- Half of the drive casing in a toy robot's foot. It fills z below 0; the lid meets it at z = 0 and is screwed on from its side by two 2.3 × 8 tapping screws, whose tips reach z −5. Sockets in the lid, 4.95 wide and 1 deep, take the ends of this half's screw posts.
- Datum (mm): u backward from the knee axis, v above the floor.
- Motor: 25 long, 20.1 high, 15.1 wide; axis at v 21.5, front face at u 7.7, 6.1 bosses at both ends. Its two 0.9 leads leave through the casing's top at u −19.6.
- Steel axles, 2.5, turn at (24, 12.5) and (−52, 8). Wheels start at z −9.6.
- Worm wheel: fixed 2 × 16 pin at (14.5, 12.5); wheel face at z −1.5. The axle gear's hub ends at z −7.5.
- Shin: a 4.8 pivot post at (6, 40) in a 6.3 gap; springs, 4.6 inside, at u −14 and 26 on v 33.5, 18 N each.
- Foot shell: 4.8 posts at (−70, 12) and (42.5, 12) in 4.1 gaps.
- Load: 8.3 N standing; a 60 N pull on the foot.
- 120,000 a year, two per toy.

Steel axles turn in this casing, so I make it of acetal, injection moulded. The axles then run in plain 2.65 bores and need no bushes. The inner wall also takes the axle gear's hub, with 0.15 of float.

Width is tight. The motor needs 7.55 on this side and the wheels begin at 9.6. The cavity is 7.65 deep and the wall 1.55, which leaves 0.4 to the wheels. The underside stays 3.2 above the floor.

Two ribs with half bores hold the motor by its end bosses. A boss for the worm wheel's pin stops 0.2 short of the wheel.

On top stands half of the ankle lug, 3 thick, with a 5.15 bore. Beside it, tapered pegs centre the springs. Ears, 2 thick on this half, fit over the foot shell's posts, so the shell's own screws hold the drive. Two screw posts take the lid.

CAD program (build123d, mm):

```python
"""Foot case base."""

import math
from build123d import *

FRONT = OUTER = TOP = LEFT = 1
BACK = INNER = BOTTOM = RIGHT = -1
CUT = Mode.SUBTRACT
WALL = 1.6
DRAFT = 1.0
BOSS_DRAFT = 0.6
RIB = 1.1  # at its tip
FAR = 60  # beyond the casing
PILOT, CLEAR, WELL = 1.8, 2.5, 4.9
NUT_BOSS, WELL_BOSS, SPIGOT, WELL_FLOOR = 4.8, 7.4, 1, 3
EYE = 5.1  # a hole that turns or is located on a nut boss
ANKLE = (6, 40)
ANKLE_SPRING_U = 20
ANKLE_PEG = 6
TOWER_T = 6
FOOT_SCREWS = [(-70, 12), (42.5, 12)]
EAR_T = 4
MODULE = 0.5
PINION_TEETH = 10
WORM_WHEEL_TEETH = 24
AXLE_TEETH = 28
WORM_R = 3
WORM_OFF = 6.8
WORM_GAP = WORM_R + MODULE * WORM_WHEEL_TEETH / 2
MOTOR_L = 25
MOTOR_BOSS = 6.1
CASE_IN, CASE_OUT, GEAR_PIN_D, GEAR_PIN_L = 7.65, 9.2, 2, 16
WORM_WHEEL_Z = (-1.5, 1.5, 6.2)
AXLE_GEAR_Z = (2, 5.8)
WHEEL_D = 25
IDLER_D = 16
AXLE_D = 2.5
AXLE_HUB_D, AXLE_FLOAT = 5.4, 0.15
DRIVE_AXLE, IDLER_AXLE = (24, WHEEL_D / 2), (-52, IDLER_D / 2)
FOOT_WORM_WHEEL = (DRIVE_AXLE[0] - MODULE * (PINION_TEETH + AXLE_TEETH) / 2, DRIVE_AXLE[1])
FOOT_CASE_TOP = 33.5
FOOT_CASE = [(-57.5, 3.2, 3), (33.4, 3.2, 4), (33.4, 18, 6), (30, FOOT_CASE_TOP, 2), (-23, FOOT_CASE_TOP, 2), (-23, 16, 2), (-57.5, 14, 4)]
FOOT_CASE_SCREWS = [(-36, 9.2), (24.5, 26.3)]


def spot(frame, *at):
    return list((frame * Pos(*at)).position)


def way(frame, *direction):
    return list((frame * Pos(*direction)).position - frame.position)


FOOT_MOTOR = Plane((FOOT_WORM_WHEEL[0] - WORM_OFF, FOOT_WORM_WHEEL[1] + WORM_GAP, 0), x_dir=(0, -1, 0), z_dir=(1, 0, 0)).location


def rect(u0, u1, v0, v1, r=0):
    return [(u0, v0, r), (u1, v0, r), (u1, v1, r), (u0, v1, r)]


def grown(corners, by):
    """The outline moved outward by a distance."""
    points, out = [Vector(*c[:2]) for c in corners], []
    turn = math.copysign(1, sum(p.cross(q).Z for p, q in zip(points, points[1:] + points[:1])))
    for k, corner in enumerate(corners):
        a, b = (points[k] - points[k - 1]).normalized(), (points[(k + 1) % len(points)] - points[k]).normalized()
        p = points[k] + Vector(a.Y + b.Y, -a.X - b.X) * (turn * by / (1 + a.dot(b)))
        r = corner[2] if len(corner) > 2 else 0
        out.append((p.X, p.Y, r and max(r + by * turn * math.copysign(1, a.cross(b).Z), 0.2)))
    return out


def outline(corners, z=0):
    """A closed wire through the corners; a radius gives way where its sides are short."""
    points, rounds = [Vector(*c[:2], z) for c in corners], []
    for k, corner in enumerate(corners):
        p, r = points[k], corner[2] if len(corner) > 2 else 0
        a, b = points[k - 1] - p, points[(k + 1) % len(points)] - p
        half = math.radians(a.get_angle(b)) / 2
        run = min(r / math.tan(half), 0.49 * min(a.length, b.length))
        middle = p + (a.normalized() + b.normalized()).normalized() * run * (1 - math.sin(half)) / math.cos(half) if r else p
        rounds.append((p + a.normalized() * run, middle, p + b.normalized() * run, r))
    edges = []
    for (a, middle, b, r), following in zip(rounds, rounds[1:] + rounds[:1]):
        if r:
            edges.append(Edge.make_three_point_arc(a, middle, b))
        edges.append(Edge.make_line(b, following[0]))
    return Wire(edges)


def slab(corners, z0, z1, draft=DRAFT, grow=0):
    """The outline at z0, narrowing toward z1 by the draft (widening, if that is negative)."""
    first = outline(grown(corners, grow), z0)
    if not draft:
        return Solid.extrude(Face(first), (0, 0, z1 - z0))
    return Solid.make_loft([first, outline(grown(corners, grow - abs(z1 - z0) * math.tan(math.radians(draft))), z1)], ruled=True)


def peg(at, z0, z1, d, draft=BOSS_DRAFT):
    """A round post of diameter d at z0, narrowing toward z1 by the draft."""
    plane = Plane((*at[:2], z0), x_dir=(0.6, 0.8, 0), z_dir=(0, 0, z1 - z0))
    if not draft:
        return Solid.make_cylinder(d / 2, abs(z1 - z0), plane)
    return Solid.make_cone(d / 2, d / 2 - abs(z1 - z0) * math.tan(math.radians(draft)), abs(z1 - z0), plane)


def lying(flank, at, angle, side=0, inset=0):
    """A flank of (radius, length) turned about an axis in the parting plane, at an angle to u; with a side, only that half. Wide ends are crowned, for draft."""
    ends = []
    for (r, h, *_), out in ((flank[0], -1), (flank[-1], 1)):
        crown = h + out * r * math.tan(math.radians(DRAFT))
        ends.append([(0, crown), (2, crown)] if r > 3 else [(0, h)])
    profile = ends[0] + flank + ends[1][::-1]
    corners = [(r if p[0] else 0, h, edge) for p, (r, h, edge) in zip(profile, grown(profile, -inset))]
    face = Face(outline(corners)).rotate(Axis.Y, 0 if side else 90)
    return Solid.revolve(face, 180 if side else 360, Axis((0, 0, 0), (0, -side or 1, 0))).moved(Location((*at, 0), (0, 0, angle - 90)))


def bar(at, angle, d, start, end, side=0):
    """A round bar that lies in the parting plane."""
    return lying([(d / 2, start), (d / 2, end)], at, angle, side)


def rib(u0, u1, v0, v1, side, tip=0):
    return slab(rect(u0, u1, v0, v1), side * tip, side * FAR, -BOSS_DRAFT)


def within(body, solids):
    return [piece for solid in solids for piece in (solid & body).solids()]


def depth(body, at):
    """How far from the parting the body reaches at a place."""
    return max(abs(point.Z) for point, _ in body.find_intersection_points(Axis((*at[:2], 0), (0, 0, 1))))


def room(body, side, wall=WALL):
    return body(side, wall, 1)


def mid_wall(body, side, wall=WALL):
    """Reaches half way into the wall: ribs and bosses end there."""
    return body(side, wall / 2, 6)


def bosses(places, side, head, gap=0):
    if side == head:
        return [peg(at, side * gap, side * FAR, WELL_BOSS, -BOSS_DRAFT) for at in places]
    posts = [peg(at, head * (gap + SPIGOT), side * FAR, NUT_BOSS, -BOSS_DRAFT) for at in places]
    return posts + [rib(u - 4, u + 4, v - RIB / 2, v + RIB / 2, side, gap) for u, v in places if gap]


def pilot(at, mouth, end):
    return peg(at, mouth, end, PILOT, BOSS_DRAFT)


def screw_holes(places, side, head, body, gap=0):
    if side != head:
        return [pilot(at, head * (gap + SPIGOT), side * min(depth(body, at) - 0.7, 13 - gap)) for at in places]
    return [hole for at in places for hole in (peg(at, side * (gap - 0.5), side * (gap + SPIGOT), NUT_BOSS + 0.15, 0), peg(at, side * gap, side * (gap + WELL_FLOOR + 1), CLEAR, 0),
                                                peg(at, side * (gap + WELL_FLOOR), side * FAR, WELL, -BOSS_DRAFT))]


def motor_cradle(motor, side, rear=True):
    """Walls before and behind the can, and the half bores in them for its two bosses."""
    at, angle = spot(motor, 0, 0, 0)[:2], math.degrees(math.atan2(*way(motor, 0, 0, 1)[1::-1]))
    walls = [rib(u, u + RIB + 0.2, -4.4, 4.4, side).moved(Location((*at, 0), (0, 0, angle))) for u in [0.1] + [-MOTOR_L - RIB - 0.3] * rear]
    return walls, [bar(at, angle, MOTOR_BOSS + 0.1, -MOTOR_L - 4, 2.1)]


def pin_boss(at, side, span):
    """Stands 0.2 off the gear that runs on the pin."""
    return peg(at, span[-(side > 0)] + side * 0.2, side * FAR, 4.2, -BOSS_DRAFT)


def pin_bore(at, side):
    return peg(at, 0, side * (GEAR_PIN_L / 2 + 0.1), GEAR_PIN_D + 0.04, 0)


def foot_case(side, inset=0, past=0):
    return slab(FOOT_CASE, -side * past, side * (CASE_OUT - inset), DRAFT, -inset)


def foot_case_openings(side):
    return [*motor_cradle(FOOT_MOTOR, side)[1], bar((-19.6, FOOT_CASE_TOP), 90, 3, -3, 2)]


side = INNER
head = OUTER

wall, (toe, heel) = CASE_OUT - CASE_IN, FOOT_SCREWS
with BuildPart() as half:
    add(foot_case(side))
    add([slab([(ANKLE[0] - 7, FOOT_CASE_TOP - 1), (ANKLE[0] + 7, FOOT_CASE_TOP - 1), (ANKLE[0] + 5, 45.3, 4.6), (ANKLE[0] - 5, 45.3, 4.6)], 0, side * TOWER_T / 2),  # ankle tower
         slab(rect(toe[0] - 4.2, -56, 7.8, 16.2, 3), 0, side * EAR_T / 2), slab(rect(32, heel[0] + 4.2, 7.8, 16.2, 3), 0, side * EAR_T / 2),  # ears on the foot's bosses
         *(lying([(2.2, -1), (2.2, 2), (1.2, ANKLE_PEG)], (ANKLE[0] + s * ANKLE_SPRING_U, FOOT_CASE_TOP), 90, side) for s in (1, -1))])  # spring seats
    add(room(foot_case, side, wall), mode=CUT)
    inside = mid_wall(foot_case, side, wall)
    add(within(inside, [*motor_cradle(FOOT_MOTOR, side)[0], *bosses(FOOT_CASE_SCREWS, side, head), pin_boss(FOOT_WORM_WHEEL, side, WORM_WHEEL_Z)]))
    if side == OUTER:
        add(peg(DRIVE_AXLE, AXLE_GEAR_Z[1] + AXLE_FLOAT, CASE_IN + 0.5, AXLE_HUB_D, -BOSS_DRAFT))  # on the lid only: takes the axle gear's thrust
    add([*foot_case_openings(side), *screw_holes(FOOT_CASE_SCREWS, side, head, inside), pin_bore(FOOT_WORM_WHEEL, side)], mode=CUT)
    add([peg(at, -side, side * 12, EYE + 0.05, 0) for at in (ANKLE, toe, heel)] + [peg(at, 0, side * 12, AXLE_D + 0.15, 0) for at in (DRIVE_AXLE, IDLER_AXLE)], mode=CUT)

result = half.part
```
